Design a left prosthetic knee's inner side cover, 3,000 a year. Datum is the knee axis at the knee's mid-plane. The cover reaches from the top of the knee, 38 mm up, to 209 mm down, and stays within 42 mm of the mid-plane. A fork's face, 26 mm out, has M3 threads 64 mm below the axis, 20 mm ahead and 12 mm behind. A knob's 15 mm neck turns 38.3 mm below and 2 mm behind; its 21 mm dial turns over the cover, with its inner face 35 mm out. The drum, 45 mm wide, swings in an open window, with an arm reaching 29 mm out. Front and rear covers, 2 mm thick, meet this one: the front seam is 36 mm ahead at the axis and 25 mm ahead 140 mm down; the rear seam is 30 mm behind there. A foam rain gasket, its free face 29.7 mm out, lies 52.5 mm below the axis and needs 0.7 mm of squeeze. From 197 mm down the shin is a round neck, 37 mm across, straight below the datum. It will be knocked and rained on.

Sculpted outside, ribs and bosses in one thin part call for moulding. PC-ABS takes knocks and paint. The mould opens sideways, so bosses, ribs and seams all have draft that way. The wall is 2.2 mm. Two bosses stand on the fork's face, with the screw heads sunk in them. Along parts of both seams, tongues 1.3 mm thick reach about 1.4 mm under the neighbouring covers; they line up the surfaces and lap the joint against rain. Beside the drum a raised rim starts 23 mm from the mid-plane, which leaves 0.5 mm to the drum and little room for cloth to be drawn in. The knob passes through a 16.1 mm hole. A rib 52.5 mm below the axis ends 29 mm out and presses the gasket by its 0.7 mm. A second rib, near the bottom, closes the shell round the shin.

CAD program (FreeCAD, mm):

```python
"""Inner cover."""

import math

import FreeCAD as App
import Part
from FreeCAD import Vector

SHELL_ROWS = [(-209, -25, 25, -27, 24, (2.6, 3), 0), (-197, -28, 28, -30, 35, (2.8, 3.5), 0),
              (-177, -30, 30, -31, 45, (3, 3.9), 0), (-140, -32, 32, -33, 44.5, (3, 4.2), 0),
              (-100, -33, 33, -34, 43.5, (3, 4.6), 0), (-70, -34, 34, -35, 37, (3.5, 5), 0),
              (-40, -34, 34, -38, 26.5, (4.5, 5.3), 0), (-20, -35, 35, -42, 32, (5.4, 5.4), 0),
              (38, -35, 35, -42, 38, (6, 6), 0)]
HEAD_R, SHELL_WALL = 38, 2
BOLT_Y = 2
BOLT_Z = -38.3
DIAL_NECK = 15
FORK_OUT = 26
FRAME_NECK = -197
LID_T = 0.4
LID_GASKET_T = 0.3
LID_X = FORK_OUT + LID_GASKET_T + LID_T
WINDOW_W, WINDOW_FRONT, SLOT_W, SLOT_END = 46, -24, 50.4, -50
LIP_Y, LIP_R, LIP_X, LIP_ARC = -1, 37.6, 29.5, (72, 140)
CREASE = [(-15.5, -216), (-21.5, -190), (-25, -140), (-27, -100), (-29, -70), (-32, -42), (-36, -18), (-36, -2), (-33.5, 10), (-28, 19.5), (-21, 26)]
REAR_SEAM = [(7, -216), (20, -198), (29, -175), (30, -140), (29, -100), (25.5, -70), (21.5, SLOT_END + 1)]
SEAM_GAP, SEAM_DRAFT, LAP_W, LAP_T, RIB_T, RIB_DRAFT, RIB_SPLIT = 0.3, 4, 1.7, 1.4, 1.5, 0.75, 18.5
SIDE_WALL = SHELL_WALL + 0.2
LAPS = [(-1, (21.2, -194), (23.6, -92)), (-1, (24, -4), (24, 14)), (1, (14, -194), (14, -62))]
DECK_Z = -52.5
GASKET_W = 3
GASKET_SQUEEZE = 0.7
SHELL_SCREWS = [(-20, -64), (12, -64)]  # y, z on the inner side
COVER_SCREWS = [Vector(-FORK_OUT, y, z) for y, z in SHELL_SCREWS]
BOSS_D = 9.5
BOSS_FLOOR = 3


def spline(points, start, end):
    """The smooth cubic through points at even parameters, with the given derivatives at its ends."""
    factors, sums = [0], [start]
    for a, b in zip(points, points[2:]):
        factors.append(1 / (4 - factors[-1]))
        sums.append(((b - a) * 3 - sums[-1]) * factors[-1])
    speeds = [end]
    for factor, total in zip(factors[:0:-1], sums[:0:-1]):
        speeds.append(total - speeds[-1] * factor)
    speeds = [start, *speeds[::-1]]
    last = len(points) - 1
    inner = [points[k] * 2 - points[k + 1] + (speeds[k] * 2 + speeds[k + 1]) * (1 / 3) for k in range(1, last)]
    poles = [points[0], points[0] + start * (1 / 3), *inner, points[-1] - end * (1 / 3), points[-1]]
    curve = Part.BSplineCurve()
    curve.buildFromPolesMultsKnots(poles, [4] + [1] * (last - 1) + [4], [float(k) for k in range(last + 1)], False, 3)
    return curve.toShape()


def outline(x, y0, y1, z0, z1, n, mid):
    """The level section at height x: y0 to y1 wide along X at mid, z0 to z1 along Y; n 2 is an ellipse, 6 nearly square."""
    y, half, edges, spans = (y0 + y1) / 2, (y1 - y0) / 2, [], 14
    for high, power in zip((z1 - mid, z0 - mid), n):
        turns = [k * math.pi / 400 for k in range(401)]
        rise = [math.sin(t) ** (2 / power) if 0 < k < 400 else 0 for k, t in enumerate(turns)]
        across = [math.copysign(abs(math.cos(t)) ** (2 / power), math.cos(t)) for t in turns]
        fine = [Vector(y + half * a, mid + high * r, x) for a, r in zip(across, rise)]
        run = [0]
        for a, b in zip(fine, fine[1:]):
            run.append(run[-1] + (b - a).Length)
        between = []
        for k in range(1, spans):
            s = run[-1] * k / spans
            i = max(j for j in range(400) if run[j] <= s)
            between.append(fine[i] + (fine[i + 1] - fine[i]) * ((s - run[i]) / (run[i + 1] - run[i])))
        ways = [Vector(0, math.copysign(run[-1] / spans, way * high), 0) for way in (1, -1)]
        edges.append(spline([fine[0], *between, fine[-1]], *ways))
    return Part.Wire(edges)


def closing(row, depth):
    """Rows that close an end over depth: a barrel with rounded rims."""
    x, y0, y1, z0, z1, n, mid = row
    y, rows = (y0 + y1) / 2, []
    for f in (0.12, 0.2, 0.3, 0.4, 0.5, 0.6, 0.7, 0.8, 0.87, 0.93, 0.97, 0.99, 1):
        wide, tip = (1 - (1 - f * f) ** 3) ** (1 / 6), 3.4
        rows.append((x + depth * (1 - math.sqrt(1 - f * f)), y + (y0 - y) * wide, y + (y1 - y) * wide,
                     mid + (z0 - mid) * f, mid + (z1 - mid) * f, tuple(tip + (p - tip) * f ** 3 for p in n), mid))
    return rows


def even(rows, count):
    """Rows at even steps, on curves through the given ones that never overshoot them."""
    flat = [(*r[:5], *r[5], r[6]) for r in rows]
    steps = [math.hypot(b[0] - a[0], max(abs(v - u) for u, v in zip(a[1:5], b[1:5]))) for a, b in zip(flat, flat[1:])]
    rates = [[(v - u) / h for u, v in zip(a, b)] for a, b, h in zip(flat, flat[1:], steps)]
    inner = [[2 * p * q / (p + q) if p * q > 0 else 0 for p, q in zip(a, b)] for a, b in zip(rates, rates[1:])]
    slopes, out = [rates[0], *inner, rates[-1]], []
    for i in range(count):
        s, k = i * sum(steps) / (count - 1), 0
        while k < len(steps) - 1 and s > steps[k]:
            s, k = s - steps[k], k + 1
        t, h = s / steps[k], steps[k]
        r = [(1 + 2 * t) * (1 - t) ** 2 * a + t * (1 - t) ** 2 * h * p + t * t * (3 - 2 * t) * b + t * t * (t - 1) * h * q
             for a, b, p, q in zip(flat[k], flat[k + 1], slopes[k], slopes[k + 1])]
        out.append((*r[:5], (r[5], r[6]), r[7]))
    return out


def inset(rows, wall):
    near = [(rows[max(k - 1, 0)], rows[min(k + 1, len(rows) - 1)]) for k in range(len(rows))]
    return [(r[0], *(r[i] + wall * math.hypot(1, (b[i] - a[i]) / (b[0] - a[0])) * (1 if i % 2 else -1) for i in range(1, 5)), *r[5:])
            for r, (a, b) in zip(rows, near)]


def knee_skin(wall=0):
    """A smooth solid through the shell's rows, or with wall the room inside it."""
    first, *rows, last = inset(SHELL_ROWS, wall)
    first = (first[0] - wall / 2, *first[1:])
    last = (last[0] - wall, *last[1:])
    rows = [first, *rows, *closing(last, wall - HEAD_R)[::-1]]
    return Part.makeLoft([outline(*r) for r in even(rows, 44)], True, False, False, 8)


def inner_side(solid, x):
    """What lies on the inner side of the plane across the leg at x."""
    return solid.common(Part.makeBox(100, 200, 400, Vector(x - 100, -100, -300)))


def slab(points, across):
    """A closed x, z outline, extruded across to each side."""
    corners = [Vector(x, -across, z) for x, z in points]
    return Part.Face(Part.makePolygon([*corners, corners[0]])).extrude(Vector(0, 2 * across, 0))


def tapered(at, way, d, length, draft=1.5):
    """A boss or a core pin that widens along way."""
    return Part.makeCone(d / 2, d / 2 + length * math.tan(math.radians(draft)), length, at, way)


def screw_seats(screws, way):
    return [pin for at in screws for pin in (tapered(at, way, 3.4, BOSS_FLOOR), tapered(at + way * BOSS_FLOOR, way, 6.4, 16))]


def past_seam(end, shift=0, draft=SEAM_DRAFT):
    """All that lies ahead of the crease (-1) or behind the rear seam (1), which is moved that way by shift."""
    line, lean, sections = CREASE if end < 0 else REAR_SEAM, math.tan(math.radians(draft)), []
    for x in (-50, 0, 50):
        inward = (abs(x) - LIP_X) * lean
        points = [Vector(x, y + end * (shift - inward), z + end * inward - shift * (end > 0)) for y, z in line]
        low, y, z = points[0].z, points[-1].y, points[-1].z
        corners = [Vector(x, y, 70), Vector(x, -80, 70)] if end < 0 else [Vector(x, 80, z + 4)]
        seam = Part.BSplineCurve()
        seam.interpolate(points)
        around = Part.makePolygon([points[-1], *corners, Vector(x, 80 * end, low - 30), points[0] - Vector(0, 0, 30), points[0]])
        sections.append(Part.Wire([seam.toShape(), *around.Edges]))
    return Part.makeLoft(sections, True, True)


def level_rib(z, root, tip, across):
    """A drafted rib at height z that runs from root to tip along x, and across to each side."""
    half = RIB_T / 2 - abs(root - tip) * math.tan(math.radians(RIB_DRAFT)) / 2
    return slab([(tip, z - half), (tip, z + half), (root, z + RIB_T - half), (root, z - RIB_T + half)], across)


def lip(wall=0):
    """The rim that runs along the drum's window on top of the cover, or with wall its hollow."""
    top, flank, foot = LIP_R - wall, LIP_X - wall, LIP_R - 11
    crest = [(WINDOW_W / 2, top - 0.1), (SLOT_W / 2, top)] if not wall else [(WINDOW_W / 2 - 1, top)]
    section = [(crest[0][0], foot), *crest, (flank - 2, top - 0.3), (flank, top - 2.2), (flank + 0.5, foot)]
    points = [Vector(-x, LIP_Y + r, 0) for x, r in section]
    # the shoulder is an arc of radius 2.2
    a, b = points[-3], points[-2]
    chord = b - a
    bulge = 2.2 - math.sqrt(2.2 ** 2 - (chord.Length / 2) ** 2)
    middle = (a + b) * 0.5 + Vector(chord.y, -chord.x, 0) * (bulge / chord.Length)
    wire = Part.Wire([*Part.makePolygon(points[:-2]).Edges, Part.Arc(a, middle, b).toShape(),
                      *Part.makePolygon([b, points[-1], points[0]]).Edges])
    centre, axis = Vector(0, LIP_Y, 0), Vector(1, 0, 0)
    face = Part.Face(wire)
    face.rotate(centre, axis, LIP_ARC[0])
    rim = face.revolve(centre, axis, LIP_ARC[1] - LIP_ARC[0])
    if not wall:
        rim = rim.cut(Part.makeBox(100, 50, 100, Vector(-100, WINDOW_FRONT + SEAM_GAP - 50, 0)))
    return rim


def drum_slot():
    return Part.makeBox(SLOT_W, 160, 110, Vector(-SLOT_W / 2, -80, SLOT_END - 1))


def side_cover_forms():
    """The inner cover's outside, the room inside it, and its holes."""
    way = Vector(-1, 0, 0)

    outside = inner_side(knee_skin(), -(RIB_SPLIT - 2))
    core = knee_skin(SIDE_WALL + 0.06)
    for waste in (*(past_seam(end).cut(core) for end in (-1, 1)), drum_slot()):
        outside = outside.cut(waste)
    outside = outside.fuse(lip())
    outside = outside.cut(tapered(Vector(-FORK_OUT, BOLT_Y, BOLT_Z), way, DIAL_NECK + 0.8, 12))

    laps = []
    core = knee_skin(SIDE_WALL + LAP_T)
    for end, (x0, low), (x1, high) in LAPS:
        band = slab([(-x0, low + 1), (-40, low), (-40, high), (-x1, high - 1)], 60)
        band = band.common(past_seam(end, -LAP_W))
        band = band.cut(past_seam(end, LAP_W, -1))
        laps.append(band.cut(core))

    bosses = [tapered(at, way, BOSS_D, 10) for at in COVER_SCREWS]
    holes = screw_seats(COVER_SCREWS, way)

    deck_rib = level_rib(DECK_Z, -36, -(LID_X + GASKET_W - GASKET_SQUEEZE), 40)
    neck_rib = level_rib(FRAME_NECK - BOSS_FLOOR / 2, -30, -(RIB_SPLIT + 1), 40)
    neck_rib = neck_rib.cut(past_seam(-1, -1)).cut(past_seam(1, -1))

    room = inner_side(knee_skin(SIDE_WALL), -(RIB_SPLIT - 3))
    room = room.fuse(lip(SHELL_WALL))
    for feature in (*laps, deck_rib, neck_rib, *bosses):
        room = room.cut(feature)
    return outside, room, holes


outside, room, holes = side_cover_forms()
part = outside
for hollow in (room, *holes):
    part = part.cut(hollow)

result = part.removeSplitter()
Part.show(result)
```
